The angle sensor of a steering servo is turned by the output shaft above it. This part joins the two, and any looseness in it becomes a steering error.

- Output shaft, heights from its lower end: a pocket 3.1 mm across and 3 mm deep, with one keyway 1 mm wide that reaches 1.95 mm from the axis and is 2.4 mm deep.
- Sensor shaft: 1.5 mm across, with a flat 0.4 mm from the axis, on the keyway's side at neutral. It enters from below, as far as +2.3 mm.
- Motion: 100 degrees each way. The only load is the sensor's light friction.
- It must be impossible to fit the sensor half a turn out.
- Both shafts are steel, and grease is near.
- 50,000 a year.

No looseness means a tight fit on both shafts, and tolerances in steel would make that costly. Acetal gives a little, does not mind grease, and moulds in one shot.

The plug is 3.18 mm across for a 3.1 mm pocket. Its single key is 1.04 mm wide for the 1 mm keyway, so it grips there too. Inside is a D-hole of 1.54 mm, with its flat at 0.42 mm, slightly over the sensor's shaft all round until the plug is pressed home. One key and one flat allow one position only.

The hole gets its grip from the pocket. The steel squeezes the plug by 0.08 mm, and a ring this thick passes nearly all of that on to its hole, which closes to about 1.46 mm. The sensor's shaft then meets 0.04 mm of interference. A hole moulded at 1.46 mm would close to about 1.38 mm, and meet the shaft with 0.12 mm. That is 8% of its diameter, too much to force onto a small sensor. The squeeze pushes the flat in too, by nearly 0.04 mm, so the flat is moulded at 0.42 mm from the axis, to end near 0.38 mm.

Its length of 2.4 mm matches the keyway and covers the sensor shaft to its end. Above it 0.6 mm of the pocket stays free, which leaves room for the mark of a pin gate on that end.

A funnel at the lower end leads the sensor's shaft in, since that joint is made blind. The upper edge has a 0.2 mm chamfer for pressing the plug home.

CAD program (FreeCAD, mm):

```python
"""Coupler. Its key and its D-hole each fit one way only."""

import math

import FreeCAD as App
import Part
from FreeCAD import Vector

LEAD_IN = 0.3
BORE_EDGE = 0.2
COUPLER_D = 3.1
COUPLER_LENGTH = 2.4
COUPLER_PRESS = 0.08
KEY_WIDTH = 1
KEY_TO = 1.95
POT_SHAFT = 1.5
POT_FLAT = 0.4


def flatted(d, flat):
    """Face of a shaft with one flat, which faces +X."""
    y = math.sqrt((d / 2) ** 2 - flat**2)
    start, end = Vector(flat, y, 0), Vector(flat, -y, 0)
    arc = Part.Arc(start, Vector(-d / 2, 0, 0), end).toShape()
    return Part.Face(Part.Wire([arc, Part.makeLine(end, start)]))


def coupler_bore():
    """A D-hole with a funnel, tight on the potentiometer's shaft once the coupler is in its pocket, so that the feedback has no dead band."""
    # Moulded wider than the shaft: the pocket closes the hole by the whole press, which leaves half of it as grip
    bore = flatted(POT_SHAFT + COUPLER_PRESS / 2, POT_FLAT + COUPLER_PRESS / 4).extrude(Vector(0, 0, COUPLER_LENGTH))
    funnel = Part.makeCone(POT_SHAFT / 2 + LEAD_IN, LEAD_IN, POT_SHAFT / 2)
    return bore.fuse(funnel).removeSplitter()


radius = (COUPLER_D + COUPLER_PRESS) / 2
key_x = KEY_TO - 0.05
key_y = (KEY_WIDTH + COUPLER_PRESS / 2) / 2
root_x = math.sqrt(radius**2 - key_y**2)

arc = Part.Arc(Vector(root_x, key_y, 0), Vector(-radius, 0, 0), Vector(root_x, -key_y, 0)).toShape()
key = Part.makePolygon([
    Vector(root_x, -key_y, 0),
    Vector(key_x, -key_y, 0),
    Vector(key_x, key_y, 0),
    Vector(root_x, key_y, 0),
])
coupler = Part.Face(Part.Wire([arc] + key.Edges)).extrude(Vector(0, 0, COUPLER_LENGTH))
top_edges = [e for e in coupler.Edges if e.CenterOfMass.z > COUPLER_LENGTH - 0.001]
coupler = coupler.makeChamfer(BORE_EDGE, top_edges)
coupler = coupler.cut(coupler_bore())

result = coupler
Part.show(result)
```
